This is the body of an oil-filled electric thruster for an underwater vehicle. It holds motor, front bearing and controller, and sheds their heat to the water. Distances run aft from its front face.

- Stator, 40 mm across, bonded in at 28 to 62 mm.
- Front bearing, 16 mm outside and 5 wide, at 21 to 26 mm. It takes 100 N of forward thrust plus 70 N of preload.
- Controller board, 39.4 mm across, seated at 17.6 mm on two M2 screws 34 mm apart. Two notches in its rim let the oil past: 2.5 mm wide, reaching in to 16.35 mm from the axis, 135 degrees either side of the cable entry.
- End parts with 40 mm spigots, 5.5 mm long, carry O-rings. They seat at 0 and 68 mm, with M2.5 screws on a 45 mm circle: four in front, eight behind.
- A radial M8 x 1 cable entry at 11.5 mm needs a flat seat.
- Three 2.6 mm motor leads and the oil pass between motor and controller.
- A 50 mm clamp grips the outside.
- Oil up to 1.5 bar above the sea; sea water; 750 a year.

Heat and concentric seats lead this design, not pressure: at 1.5 bar, the 5 mm wall sees 0.15 x 20 / 5 = 0.6 MPa. I turn it from aluminium 6061-T6 bar, which conducts well, and anodise it against the sea.

The stator bore, the bearing seat and the rear spigot's bore all open aft, so they can be turned in one holding and share an axis. The bearing slides in its seat with 0.01 mm of play and rests on a 1.4 mm lip. 170 N shears the lip at about 170 / (50 x 1.4) = 2.4 MPa.

A cross wall divides the motor from the controller, whose board lies on its front ledge. Three 3 mm holes pass the motor leads, and two of 2.5 mm pass the oil.

The M2.5 threads lie mid-wall, with 1.25 mm of metal on either side; this sets the wall. A 14 mm spot face gives the cable entry's seal a flat seat and leaves 3.8 mm for its thread.

The part in OpenSCAD (millimetres):

```openscad
// Thruster housing.

$fn = 96;
eps = 0.01;

POD_R = 25;
POD_L = 68;
STATOR_R = 20;
POD_SCREW_R = 22.5;
STATOR_Z = 28;
FRONT_BEARING_Z = 21;
BEARING_SLIP = 0.01;
LEDGE_Z = 17.6;
LEAD_Z = 11.5;
PHASE_R = 13;
OIL_WAY_R = 17.6;
OIL_WAY_ANGLES = [-135, 135];
OIL_WAY_D = 2.5;
ROUND_BOARD_SCREWS = [[0, -17], [0, 17]];
PITCH = [[2, 0.4], [2.5, 0.45]];

function polar(radius, angle) = radius * [cos(angle), sin(angle)];

function circle_of(radius, count, start = 0) =
    [for (k = [0 : count - 1]) polar(radius, start + 360 * k / count)];

CAP_SCREWS = circle_of(POD_SCREW_R, 4, 45);
DUCT_SCREWS = circle_of(POD_SCREW_R, 4);
OIL_WAYS = [for (a = OIL_WAY_ANGLES) polar(OIL_WAY_R, a)];

seat = FRONT_BEARING_Z;
bore = (16 + BEARING_SLIP) / 2;
edge = 0.3;   // chamfer of the outer edges and the bearing bore
mouth = 0.6;  // chamfer of the two open ends

// Holes up from z = 0, open at the bottom.
module holes(points, d, depth) {
    for (p = points)
        translate([p[0], p[1], -eps])
            cylinder(d = d, h = depth + eps);
}

// A thread, and the tap drill's hole three pitches deeper.
module tapped(points, d, depth) {
    pitch = lookup(d, PITCH);
    holes(points, d, depth);
    holes(points, d - pitch, depth + 3 * pitch);
}

// Profile of (radius, z), revolved about z.
module body() {
    rotate_extrude($fn = 192)
        polygon([
            [POD_R - edge, 0],
            [POD_R, edge],
            [POD_R, POD_L - edge],
            [POD_R - edge, POD_L],
            [STATOR_R + mouth, POD_L],
            [STATOR_R, POD_L - mouth],
            [STATOR_R, STATOR_Z],
            [STATOR_R - 1, STATOR_Z],
            [STATOR_R - 1, seat + 5],
            // seat of a 688 bearing
            [bore + edge, seat + 5],
            [bore, seat + 5 - edge],
            [bore, seat],
            [7, seat],
            [7, LEDGE_Z + 2],
            [14.8, LEDGE_Z + 2],
            [14.8, LEDGE_Z],
            [STATOR_R, LEDGE_Z],
            [STATOR_R, mouth],
            [STATOR_R + mouth, 0]
        ]);
}

difference() {
    body();

    tapped(CAP_SCREWS, 2.5, 6);
    translate([0, 0, POD_L])
        mirror([0, 0, 1])
            tapped(concat(CAP_SCREWS, DUCT_SCREWS), 2.5, 7);

    translate([0, 0, LEDGE_Z]) {
        tapped(ROUND_BOARD_SCREWS, 2, 4.2);
        holes([for (a = [150, 180, 210]) polar(PHASE_R - 0.5, a)], 3, 9);  // phase leads
        holes(OIL_WAYS, OIL_WAY_D, 9);
    }

    translate([POD_R + 1, 0, LEAD_Z])
        rotate([0, -90, 0])
            cylinder(d = 14, h = 2.2);
    translate([POD_R, 0, LEAD_Z])
        rotate([0, -90, 0])
            cylinder(d = 8, h = 7);
}
```
